Please draw the pinion for a servo motor that turns at 22,000 rpm and stalls at 11 mN m. Heights are from the motor's front face.

The shaft is 2.0 across with a straight knurl of 2.03, and ends at 3.5. The motor's nose rises to 1.0. The pinion drives a brass wheel of 46 teeth, module 0.3, pressure angle 20°, cut with a profile shift of -0.4; its face lies from 2.3 to 3.3 and its centre is 8.55 away. The wheel already has the mesh's backlash. A fixed hood, open toward the wheel, surrounds the pinion; it narrows from 4.65 across at 1.2 to 4.38 at its ceiling, 3.8.

The mesh is greased and closed in. The pinion must stay on the shaft by its own grip. 20,000 a year.

Centres of 8.55 at module 0.3 make 57 teeth in all, so the pinion has 11. That few would be undercut without a shift of about 0.35; the +0.4 that matches the wheel avoids it and keeps the centres standard.

The tips come to 4.14, which leaves 0.13 to the hood at the pinion's upper end. The root is 2.79 across, so 0.4 of metal remains round the 2.0 bore. The knurl bites into this bore by 0.03.

At stall the teeth carry 0.011 / 0.00165 = 6.7 N on a 1 mm face. Brass C360 bears that, and it is turned, reamed and hobbed without hardening.

The pinion is 2.3 long, from 1.2 to 3.5. The wheel needs only 1.0 of it; the rest is grip on the shaft. Both bore mouths are broken by 0.1 for pressing.

The part in CadQuery (millimetres):

```python
"""Motor pinion. Its lower end lies on z = 0, which is 1.2 above the motor's front face."""

import math
import cadquery as cq


class Gear:
    def __init__(self, module, teeth, shift, angle=20.0):
        self.module = module
        self.teeth = teeth
        self.shift = shift
        self.angle = angle

    @property
    def pitch_r(self):
        return self.module * self.teeth / 2

    @property
    def tip_r(self):
        return self.pitch_r + self.module * (1 + self.shift)

    @property
    def root_r(self):
        return self.tip_r - 2.25 * self.module


SHIFT = 0.4
MOTOR_PINION = Gear(0.3, 11, SHIFT)  # the finest hob is module 0.3
MOTOR_PINION_L = 2.3
BREAK = 0.1
MOTOR_PINION_BORE = 2.0


def polar(r, angle):
    return r * math.cos(angle), r * math.sin(angle)


def teeth(gear):
    """The outline of an involute gear, with a tooth on +x."""
    pressure = math.radians(gear.angle)
    base_r = gear.pitch_r * math.cos(pressure)
    thickness = gear.module * (math.pi / 2 + 2 * gear.shift * math.tan(pressure))

    def half_angle(r):
        roll = math.acos(min(base_r / r, 1))
        return thickness / (2 * gear.pitch_r) + math.tan(pressure) - pressure - math.tan(roll) + roll

    radii = [base_r + (gear.tip_r - base_r) * (k / 5) ** 1.5 for k in range(6)]
    pitch, foot = 2 * math.pi / gear.teeth, half_angle(base_r)
    outline = cq.Workplane("XY").moveTo(*polar(gear.root_r, -foot))
    for k in range(gear.teeth):
        a = k * pitch
        rising = [polar(r, a - half_angle(r)) for r in radii]
        falling = [polar(r, a + half_angle(r)) for r in reversed(radii)]
        outline = (
            outline.lineTo(*rising[0])
            .spline(rising[1:], includeCurrent=True)
            .threePointArc(polar(gear.tip_r, a), falling[0])
            .spline(falling[1:], includeCurrent=True)
            .lineTo(*polar(gear.root_r, a + foot))
            .threePointArc(polar(gear.root_r, a + pitch / 2), polar(gear.root_r, a + pitch - foot))
        )
    return outline.close()


def bore_profile(d, length):
    """A through bore with both mouths broken."""
    return (
        cq.Workplane("XZ")
        .polyline([(0, 0), (d / 2 + BREAK, 0), (d / 2, BREAK), (d / 2, length - BREAK), (d / 2 + BREAK, length), (0, length)])
        .close()
    )


bore = bore_profile(MOTOR_PINION_BORE, MOTOR_PINION_L).revolve(360, (0, 0), (0, 1))

result = teeth(MOTOR_PINION).extrude(MOTOR_PINION_L).cut(bore)
```
